Inside the shoulder and the elbow of a robot arm, this part ties the fixed ring of a strain-wave gear to the output bearing and to the joint's drum. Take the drum's end face as datum, positive into the drum. The drum has a 112 mm bore, 4 mm deep, and twelve M4 threads on a 119 mm circle; a retaining ring with the same pattern lies 5.2 mm outside its face, and its 90 mm lip reaches 1.2 mm farther in, to the bearing. Farther in, ribs leave 111 mm clear. The 60 × 90 × 13 crossed-roller bearing lies from −4 to +9 mm. The gear's ring seats at +36 mm, with an 84 mm spigot, 2 mm long, and eight M5 screws on a 100 mm circle; an 82 mm cup turns within. Peak torque is 480 N m. Mass at the elbow loads the whole arm; 200 a year.

Bearing and gear must share one axis, so their seats belong in one turned piece. I take thick 6061 tube and turn it from both ends.

The outer flange, 130 × 5 mm, stays 0.2 mm clear of the retaining ring, so the twelve screws press the ring on the bearing, and through it the flange on the drum. A 3 mm spigot centres it in the drum. The bearing sits in a 90 mm bore against a 3 mm shoulder. Behind that the bore is 84 mm, which gives the cup 1 mm all round and also takes the gear ring's spigot.

At the inner end a flange of 110 × 9 mm carries the eight M5 threads and just passes the drum's ribs. Between the bearing and that flange the outside is grooved to 91 mm, leaving a 3.5 mm wall. At 480 N m that wall sees about 12 MPa of shear. The groove saves 0.785 × (110² − 91²) × 14 mm³, about 113 g.

The model, in build123d:

```python
"""Large gear housing. z points into the drum, whose end face lies at z = 11."""

import math
from types import SimpleNamespace
from build123d import *

BOARD_CIRCLE = 62


def joint_sizes(**given):
    """A joint cartridge. Heights run along its axis, from the output face to the cover."""
    j = SimpleNamespace(**given)
    j.seat = j.face + 1
    j.seat_end = j.seat + j.bearing[2]
    j.start = j.face + j.flange
    j.boss_top = j.cup + j.boss_t
    j.rear_wall = j.spline_top + 3 + j.stator[2]
    j.back = j.rear_wall + j.rotor_bearing[2] + 2
    j.end = j.back + 25
    j.brake_top = j.back + j.brake_t
    j.board = j.back + j.post_on + j.post
    j.middle = round((j.start + j.end) / 2)
    return j


LARGE = joint_sizes(  # shoulder and elbow, round a size 32 strain-wave set
    name="Large", drum=130, wall=3, ribs=12, rib_circle=119, rib_d=8, rib_m=4, pilot=112, face=6, flange=5,
    bearing=(60, 90, 13), land=70, seal=(70, 80, 5), waist=91, cup=24, cup_d=82, boss_d=60, boss_t=5,
    hub_pilot=36, hub_spigot=30, hub_circle=48, hub_m=6, hub_screws=8, spline=47, spline_top=61, spline_d=110,
    spline_circle=100, spline_m=5, spline_screws=8, stator=(85, 55, 39), rotor_bearing=(20, 32, 7), shaft_bore=15.5,
    conduit=(14, 12), brake_d=70, brake_t=17, brake_circle=BOARD_CIRCLE, reader_d=44, post_on=17, post=10, lead_r=38,
    cover_screw=35, tube=70, offset=64, socket=66, spigot=60, collar=30)
PITCH = {3: 0.5, 4: 0.7, 5: 0.8, 6: 1, 8: 1.25, 10: 1.5, 12: 1.75}
CORE = {3: 2.5, 4: 3.3, 5: 4.2, 6: 5, 8: 6.8, 10: 8.5, 12: 10.2}
CLEAR = {3: 3.4, 4: 4.5, 5: 5.5, 6: 6.6, 8: 9, 10: 11}
SLIP = 0.04  # off a spigot that slides into its bore
FLIP, SHARP = Rot(180, 0, 0), "sharp"


def polar(r, angle):
    return r * math.cos(math.radians(angle)), r * math.sin(math.radians(angle))


def spots(points, z=0, under=False):
    """Places on the face at height z, their own z pointing out of it."""
    return [Pos(x, y, z) * FLIP if under else Pos(x, y, z) for x, y in points]


def around(count, circle, start=0):
    return [polar(circle / 2, start + 360 * k / count) for k in range(count)]


def flat(points, plane=Plane.XY):
    """A polygon; a third number rounds that corner."""
    face = Face(Wire.make_polygon([(p[0], p[1], 0) for p in points]))
    for x, y, radius in (p for p in points if len(p) == 3):
        face = face.fillet_2d(radius, [face.vertices().sort_by_distance((x, y, 0))[0]])
    return plane * (face if face.normal_at().Z > 0 else -face)


def section(*points, edge=0.4):
    """Half the section of a turned piece, from (diameter, height) corners; square outer edges get a lead-in, unless marked SHARP."""
    ring = [Vector(p[0] / 2, p[1]) for p in points]
    turning = sum(a.cross(b).Z for a, b in zip(ring, ring[1:] + ring[:1]))
    outline = []
    for before, corner, after, point in zip(ring[-1:] + ring[:-1], ring, ring[1:] + ring[:1], points):
        a, b = corner - before, after - corner
        square = abs(a.dot(b)) < 1e-6 and a.cross(b).Z * turning > 0
        if edge and square and SHARP not in point and corner.X > 0 and min(a.length, b.length) > 2.4 * edge:
            outline += [corner - a.normalized() * edge, corner + b.normalized() * edge]
        else:
            outline.append(corner)
    return flat([(p.X, p.Y) for p in outline], Plane.XZ)


def turn(*points, edge=0.4, mode=Mode.ADD):
    revolve(section(*points, edge=edge), Axis.Z, mode=mode)


def holes(where, *steps):
    """One hole at each place, from its (diameter, depth) corners."""
    hole = Solid.revolve(section((0, 0), *((d, -depth) for d, depth in steps), edge=0), 360, Axis.Z)
    add([place * hole for place in where], mode=Mode.SUBTRACT)


def bore(where, d, depth, point=False, mouth=0):
    """Plain holes; point leaves the drill's cone at the bottom, and mouth is a lead-in chamfer."""
    holes(where, *[(d + 2 * mouth, 0)] * bool(mouth), (d, mouth), (d, depth), (0, depth + 0.3 * d * point))


def tap(where, m, depth, through=False):
    """Threads at their major diameter; a blind one is drilled three pitches deeper."""
    drilled = depth + round(3 * PITCH[m])
    holes(where, (m, 0), (m, depth), *([(0, depth)] if through else [(CORE[m], depth), (CORE[m], drilled), (0, drilled + 0.3 * CORE[m])]))


def rib_spots(j):
    return around(j.ribs, j.rib_circle)


def spline_spots(j):
    return around(j.spline_screws, j.spline_circle)


j = LARGE

pilot, seat, inside, neck = j.pilot - SLIP, j.bearing[1], j.cup_d + 2, j.bearing[1] + 8
waist = [(neck, j.cup), (j.waist, j.cup), (j.waist, j.spline - 9), (j.spline_d, j.spline - 9)] if j.waist < j.spline_d else [(neck, j.cup), (j.waist, j.cup)]
with BuildPart() as housing:
    turn((seat, j.face), (j.drum, j.face), (j.drum, j.start), (pilot, j.start), (pilot, j.start + 3), (neck, j.start + 3), *waist, (j.spline_d, j.spline),
         (inside, j.spline), (inside, j.seat_end), (seat, j.seat_end))
    bore(spots(rib_spots(j), j.start), CLEAR[j.rib_m], j.flange)
    tap(spots(spline_spots(j), j.spline), j.spline_m, 9 if j.waist < j.spline_d else 10, through=j.waist < j.spline_d)

result = housing.part
```
